Design the lower half of the box that holds both wheel drives of a small toy robot. Datum: the box's centre, on the plane of the shafts, where a lid closes it; x runs along the axles. All drive parts repeat, turned 180° about the vertical.

- Motor, 20 high, 15 wide, 25 long: axis y = 23.5, front at x = 15.5, front boss 6.15 x 1.7, tail 10 x 2.3.
- Layshaft, 2 x 16: y = 12, from x = 15.5.
- Axle, 3 mm: y = 0, from x = 13 outward.
- Gears of 9.4 tip radius: x = 17.7 to 29.5. The output gear's 6.4 hub runs on to 32.9.
- Chassis: floor 11.8 below, walls at x = ±33.8, and 4.8 posts up to the datum plane at (6.6, -7.6) and (-6.6, 7.6).
- A 6 x 6 switch stands at the centre, its base 2.2 above datum.
- Close beside the box: a third motor, upright, from x = -33 to -13 and y = 12.1 to 27.1; an 8.4 deck post at (-28.5, -31); a speaker's holder from y = 33.4.

Motor leads arrive with plugs fitted. A stalled gear pushes with 11 N. Indoor use, greased; 120,000 a year.

The drives should be laid in from above, so every seat is a half-round, open at the split. That also lets an ABS moulding leave a plain two-half mould.

A wall 3 mm thick, from x = 14.4 to 17.4, carries the inner ends of axle and layshaft. The axle has 0.08 mm of play a side and the layshaft 0.02. The outer wall has a 6.6 mm opening in which the output gear's hub turns, and a bump outside it closes the layshaft's end, so the pin can't wander. The motor is held by its two round bosses, and the walls beside its flats, up to 0.3 mm away, keep it from turning.

The floor is 1.4 mm thick, which leaves 1 mm under the gears. Notches 2.6 mm deep at the split let the leads out without pulling their plugs through a hole. A square cradle rises 5.7 mm above the split and holds the lowest 3.5 mm of the switch. Holes of 5.4 mm pass the chassis posts, and two bosses take the lid's screws. Inside corners are rounded, 0.8 mm around the gears and 0.4 mm around the motors.

The model, in build123d:

```python
"""Gearbox tray."""

from math import acos, atan2, copysign, cos, degrees, dist, radians, sin, tan
from build123d import *

wall = 1.6
draft = 1  # degrees, the default of pad; not used on this part
rib_draft = 0.6  # degrees, on outer faces, ribs, bosses and bores
corner_r, root_r = 0.8, 0.4  # in inside corners: between walls, and at ribs or where a part lies close
play = 0.15  # a side, round the switch
pilot_d = 1.8
clear_d = 2.6
boss_d = 4.8
well_d = 5.2
well_boss_d = 7.6
well_floor = 1.6
axle_z = 33.5
floor_z = 21.7
module, last_module = 0.5, 0.8  # last_module and the waist's sizes belong to another drive, on top of the lid
pinion_z, small_z, large_z = 10, 12, 36
first_z, second_z, last_pinion_z, waist_z = 48, 50, 10, 42
pin_d = 2
axle_d = 3
lead_in = 0.4
first_centres = module * (pinion_z + large_z) / 2
stage_centres = module * (small_z + large_z) / 2
motor_centres, middle_centres = module * (pinion_z + first_z) / 2, module * (small_z + second_z) / 2
waist_centres = last_module * (last_pinion_z + waist_z) / 2
motor_length = 25
motor_boss = (6.15, 1.7)
motor_tail = (10, 2.3)
motor_y = stage_centres + first_centres
motor_x = 15.5
gears_x = 17.7
box_x, box_half = 31.6, axle_z - floor_z
box_screws = [(6.6, 7.6), (-6.6, -7.6)]
box_mounts = [(6.6, -7.6), (-6.6, 7.6)]
lead_notch = (12, 15.4, 2.6)  # at the split, for leads that have their plugs on: from, to, deep
axle_x = 13
waist_motor_at = (-23, 19.6)
waist_lid_z = 61.6
waist_screws = [(23.5, 0), (0, -24), (-4, 24)]
second_pin_angle = 208.3
pin_boss_d = 4.6
head_switch_size, head_switch_z = (6, 6, 8), 35.7
rod_head_d = 3.2


def oblong(x0, x1, y0, y1, r=0):
    return [(x0, y0, r), (x1, y0, r), (x1, y1, r), (x0, y1, r)]


def polar(r, angle, about=(0, 0)):
    return about[0] + r * cos(radians(angle)), about[1] + r * sin(radians(angle))


def swung(outline, angle, about=(0, 0)):
    return [(*polar(dist((x, y), about), degrees(atan2(y - about[1], x - about[0])) + angle, about), *r) for x, y, *r in outline]


def stroke(a, b, width):
    """A bar with rounded corners from a to b."""
    return swung(oblong(a[0], a[0] + dist(a, b), a[1] - width / 2, a[1] + width / 2, 0.4 * width), degrees(atan2(b[1] - a[1], b[0] - a[0])), a)


def corners(outline):
    """Each corner, counter-clockwise, with the directions into and out of it and its radius."""
    if sum(a[0] * b[1] - b[0] * a[1] for a, b in zip(outline, [*outline[1:], outline[0]])) < 0:
        outline = outline[::-1]
    at = [Vector(*p[:2]) for p in outline]
    return [(p, (p - at[i - 1]).normalized(), (at[(i + 1) % len(at)] - p).normalized(), sum(outline[i][2:])) for i, p in enumerate(at)]


def inset(outline, by):
    moved = []
    for p, a, b, r in corners(outline):
        q = p + Vector(-a.Y - b.Y, a.X + b.X) * (by / (1 + a.dot(b)))
        moved.append((q.X, q.Y, r and max(r - by * copysign(1, a.cross(b).Z), 0.15)))
    return moved


def contour(outline, z=0):
    ends = []
    for p, a, b, r in corners(outline):
        p, half = p + Vector(0, 0, z), radians(a.get_angle(b)) / 2
        reach = r * tan(half)
        ends.append((p - a * reach, p + (b - a).normalized() * (r / cos(half) - r), p + b * reach) if r else (p,))
    edges = []
    for here, there in zip(ends, [*ends[1:], ends[0]]):
        edges += [Edge.make_three_point_arc(*here)] if len(here) > 1 else []
        edges.append(Edge.make_line(here[-1], there[0]))
    return Wire(edges)


def pad(outline, z0, z1, bevel=0, lean=draft, rise=None):
    """An extrusion from z0 to z1 that leans in by its draft; its far edge is bevelled in by bevel over the height rise."""
    slope, rise = tan(radians(lean)), rise or bevel
    levels = [(0, z0), (slope * (abs(z1 - z0) - rise), z1 - copysign(rise, z1 - z0))]
    levels += [(levels[1][0] + bevel, z1)] if bevel else []
    return Solid.make_loft([contour(inset(outline, by), z) for by, z in levels], ruled=True)


def prism(outline, z0, z1, plane=Plane.XY):
    return Solid.extrude(plane * Face(contour(outline, z0)), plane.z_dir * (z1 - z0))


def fin(outline, z0, z1):
    """A rib that has this outline at its tip z0 and thickens toward its root z1."""
    return pad(outline, z0, z1, lean=-rib_draft)


def turned(profile, axis=Axis.Z, angle=360):
    """A revolve of the outline (radius, length along the axis)."""
    across = Vector(0, 1, 0) if axis == Axis.X else Vector(1, 0, 0)
    plane = Plane(axis.position, x_dir=across, z_dir=across.cross(axis.direction))
    return Solid.revolve(plane * Face(contour(profile)), angle, axis)


def post(d, z0, z1, at=(0, 0), lean=rib_draft):
    """A round boss or core pin of diameter d at z0, slimmer toward z1."""
    r1 = d / 2 - abs(z1 - z0) * tan(radians(lean))
    return turned([(0, z0), (d / 2, z0), (r1, z1), (0, z1)]).moved(Pos(*at))


def rod(r, a, b):
    return Solid.make_cylinder(r, dist(a, b), Plane(a, z_dir=Vector(b) - Vector(a)))


def cut(solids):
    add(solids, mode=Mode.SUBTRACT)


def inside_corners(solid):
    """The edges where two faces meet in a sharp inside corner."""
    sides = {}
    for face in solid.faces():
        for edge in face.edges():
            sides.setdefault(edge, []).append((face.normal_at(edge @ 0.5), edge % 0.5))
    return ShapeList(edge for edge, ((a, along), *others) in sides.items() for b, _ in others if a.cross(b).dot(along) < -0.2)


def pilot_bosses(places, face, root, depth, clip=None):
    """Bosses from their root to the face where the screw enters, with a lead-in to the pilot hole."""
    way = copysign(1, root - face)
    bosses = [post(boss_d, face, root, at, -rib_draft) for at in places]
    add([boss & clip for boss in bosses] if clip else bosses)
    hole = turned([(0, face), (1.2, face), (pilot_d / 2, face + way * 0.4), (pilot_d / 2 - depth * 0.01, face + way * depth),
        (0, face + way * depth)])
    cut([hole.moved(Pos(*at)) for at in places])


def screw_wells(places, face, root, clip=None, nest=0.8):
    """Tubes that sink a screw's head down to a floor at face; the other shell's boss nests in their tip."""
    way = copysign(1, root - face)
    tubes = [post(well_boss_d, face - way * nest, root, at, -rib_draft) for at in places]
    add([part for tube in tubes for part in (tube & clip, tube.split(Plane.XY, Keep.BOTTOM)) if part] if clip else tubes)
    seat, top = face + way * well_floor, root + way * 3
    mouth = [(0, face - way), (boss_d / 2 + 0.2, face - way), (boss_d / 2 + 0.1, face)] if nest else [(0, face)]
    hole = [*mouth, (clear_d / 2, face), (clear_d / 2, seat), (well_d / 2, seat), (well_d / 2 + abs(top - seat) * tan(radians(rib_draft)), top), (0, top)]
    cut([turned(hole).moved(Pos(*at)) for at in places])


def bore(d, z0, z1, at=(0, 0), both_ends=False):
    """A plain hole with a lead-in at z0, or at both ends."""
    r, step = d / 2, copysign(lead_in, z1 - z0)
    far = [(r, z1 - step), (r + lead_in, z1)] if both_ends else [(r, z1)]
    return turned([(0, z0), (r + lead_in, z0), (r, z0 + step), *far, (0, z1)]).moved(Pos(*at))


def to_side(side):
    """Turns the shell that is being built into the half behind z = 0."""
    if side < 0:
        mirror(about=Plane.XY, mode=Mode.REPLACE)


second_pin = polar(waist_centres, second_pin_angle)
bearing_of = lambda a, b: degrees(atan2(b[1] - a[1], b[0] - a[0]))
span = dist(second_pin, waist_motor_at)
first_pin = polar(middle_centres,
    bearing_of(second_pin, waist_motor_at) - degrees(acos((middle_centres**2 + span**2 - motor_centres**2) / (2 * middle_centres * span))), second_pin)
gear_pins = [first_pin, second_pin]
side = -1  # the tray; 1 would be the lid. Both are drawn upward from z = 0, and the tray is then mirrored below it

quarter = [(box_x, -11.6), (box_x, 24), (27, 26.4), (23.4, 28.8), (17.4, 32.8), (-11.2, 32.8), (-11.2, 11.6)]
outline = [*quarter, *swung(quarter, 180)]
ceiling, rear = box_half - 1.4, motor_x - motor_length
with BuildPart() as half:
    add(pad(outline, 0, box_half, lean=rib_draft))
    cut(pad(inset(outline, 1.55), 0, ceiling, lean=rib_draft))
    with PolarLocations(0, 2):
        add(fin([(14.4, -10.6), (gears_x - 0.3, -10.6), (gears_x - 0.3, 31.6), (motor_x + 0.2, 31.6), (motor_x + 0.2, 15.7), (-2, 15.7),
            (-2, 14.6), (14.4, 14.6)], 0, ceiling))
    fillet([edge for edge in inside_corners(half.solid()) if abs(edge.center().X) > motor_x + 1], corner_r)  # the gears' rooms
    fillet(inside_corners(half.solid()), root_r)  # the motors' room
    with PolarLocations(0, 2):
        add(pad(oblong(box_x - 1, box_x + 1.1, stage_centres - 2.5, stage_centres + 2.5), 0, box_half - 1, lean=rib_draft))
        cut(rod(motor_boss[0] / 2 + 0.04, (motor_x - 1, motor_y, 0), (gears_x, motor_y, 0)))
        cut(rod(motor_tail[0] / 2 + 0.05, (rear - 3, motor_y, 0), (rear + 1, motor_y, 0)))
        cut(rod(pin_d / 2 + 0.02, (15.4, stage_centres, 0), (31.6, stage_centres, 0)))
        cut(rod(axle_d / 2 + 0.08, (axle_x, 0, 0), (gears_x, 0, 0)))
        cut(rod(3.3, (box_x - 3, 0, 0), (box_x + 1, 0, 0)))
    if side > 0:
        with PolarLocations(0, 2):  # ties each mounting screw's well to the corner beside it
            add(fin(stroke((8.6, -9), (10.9, -11.3), 2), 0, ceiling))
        screw_wells(box_screws + box_mounts, 0, ceiling)
        pilot_bosses(waist_screws, waist_lid_z - wall - axle_z, box_half - 0.5, 12)
        cut([bore(pin_boss_d + 0.1, box_half, ceiling, at) for at in gear_pins])  # these locate the waist tray
        cut(post(rod_head_d + 0.6, box_half, ceiling))  # the head switch's plunger
    else:
        # the head switch stands in a cradle, where the lid keeps it
        a, seat = head_switch_size[0] / 2 + play, axle_z - head_switch_z
        add(fin(oblong(-a - 1.2, a + 1.2, -a - 1.2, a + 1.2, 1.3), seat - 3.5, ceiling))
        cut([fin(oblong(-a, a, -a, a), seat, seat - 3.5), fin(oblong(-2, 2, -2.5, 2.5), ceiling, seat), fin(oblong(-1.4, 1.4, -6, 0), 3.5, seat - 3.5)])
        pilot_bosses(box_screws, 0, ceiling, 9.5)
        cut([post(boss_d + 0.6, box_half, ceiling, at) for at in box_mounts])
        with PolarLocations(0, 2):
            cut(prism(oblong(rear - 3, rear + 1, *lead_notch[:2]), 0, lead_notch[2]))
    to_side(side)

result = half.part
```
